We need the driven wheel of the first gear stage in a small 24 V actuator.

- Ratio: 40 to 12.
- The motor's pinion is tempered steel, module 0.5, 12 teeth, 20 degrees, profile shift +0.3, and 7 mm wide. The shafts are 13 mm apart.
- The wheel sits on a hardened steel shaft, on a ground seat 5.015 mm across and 7.8 mm long, against a 6.5 mm shoulder. It must not slip at 0.2 N m in either direction.
- The pinion turns at up to 5,500 rpm, in short runs of about a minute, with grease.
- The housing leaves 22 mm across for the wheel.
- It runs beside a patient, so noise matters.
- 2,000 a year.

At 0.2 N m and a pitch radius of 10 mm the teeth carry only 20 N. Strength doesn't decide the material, so I choose brass C360: it turns and hobs quickly, needs no heat treatment, and runs well against a steel pinion.

The centre distance of 13 mm is exactly 0.5 x (12 + 40) / 2, so the pinion's +0.3 shift is answered with -0.3 here. The tip diameter comes to 20.7 mm, inside the 22 mm of room. Teeth are thinned by 0.05 mm for backlash.

The face is 6 mm wide, so the 7 mm pinion can overlap it at both ends and small axial errors don't matter. Tooth bending stays under 20 MPa. The bore is reamed to 5.00 mm; pressed onto the 5.015 mm seat, it needs no key. A 0.3 mm chamfer at both ends starts the press, and either face can go against the shoulder.

CAD program (CadQuery, mm):

```python
"""First wheel."""

import math
import cadquery as cq

SHIFTS = (0.3, 0.4, 0.4)
BACKLASH = 0.05
MODULES, WHEEL_TEETH, WHEEL_WIDTHS = (0.5, 0.8, 0.8), (40, 37, 49), (6, 6, 10)
WHEEL_SEATS = (5, 6)
BEARING_BORE = 10


def polar(radius, angle, centre=(0, 0)):
    return centre[0] + radius * math.cos(math.radians(angle)), centre[1] + radius * math.sin(math.radians(angle))


def turned(profile):
    """A round piece about z from its (radius, z) outline."""
    return cq.Workplane("XZ").polyline(profile).close().revolve(360, (0, 0), (0, 1))


def tip_diameter(module, teeth, shift):
    return module * (teeth + 2 + 2 * shift)


def gear_outline(module, teeth, shift):
    """Involute teeth of 20 degrees, one of them on +x."""
    pressure = math.radians(20)
    pitch, tip = module * teeth / 2, tip_diameter(module, teeth, shift) / 2
    base, root = pitch * math.cos(pressure), tip - 2.25 * module
    half = (math.pi / 2 + 2 * shift * math.tan(pressure)) / teeth - BACKLASH / (2 * pitch) + math.tan(pressure) - pressure
    start = max(base, root)
    radii = [start + (tip - start) * (k / 4) ** 1.5 for k in range(5)]
    flank = [(r, math.degrees(half - math.tan(lean := math.acos(min(base / r, 1))) + lean)) for r in radii]
    step = 360 / teeth
    outline = cq.Workplane("XY").moveTo(*polar(root, -flank[0][1]))
    for k in range(teeth):
        middle = k * step
        rising, falling = [[polar(r, middle + side * angle) for r, angle in flank] for side in (-1, 1)]
        if root < base:
            outline = outline.lineTo(*rising[0])
        outline = (
            outline.spline(rising[1:], includeCurrent=True)
            .threePointArc(polar(tip, middle), falling[-1])
            .spline(falling[-2::-1], includeCurrent=True)
        )
        if root < base:
            outline = outline.lineTo(*polar(root, middle + flank[0][1]))
        outline = outline.threePointArc(polar(root, middle + step / 2), polar(root, middle + step - flank[0][1]))
    return outline.close()


def wheel_bore(stage):
    return (*WHEEL_SEATS, BEARING_BORE + 0.02)[stage]


stage = 0
teeth = WHEEL_TEETH[0]
shift = -SHIFTS[0]
width = WHEEL_WIDTHS[0]
bore = wheel_bore(0)

disc = gear_outline(MODULES[stage], teeth, shift).extrude(width)
disc = disc.cut(
    turned([(0, 0), (bore / 2 + 0.3, 0), (bore / 2, 0.3), (bore / 2, width - 0.3), (bore / 2 + 0.3, width), (0, width)])
)

result = disc
```
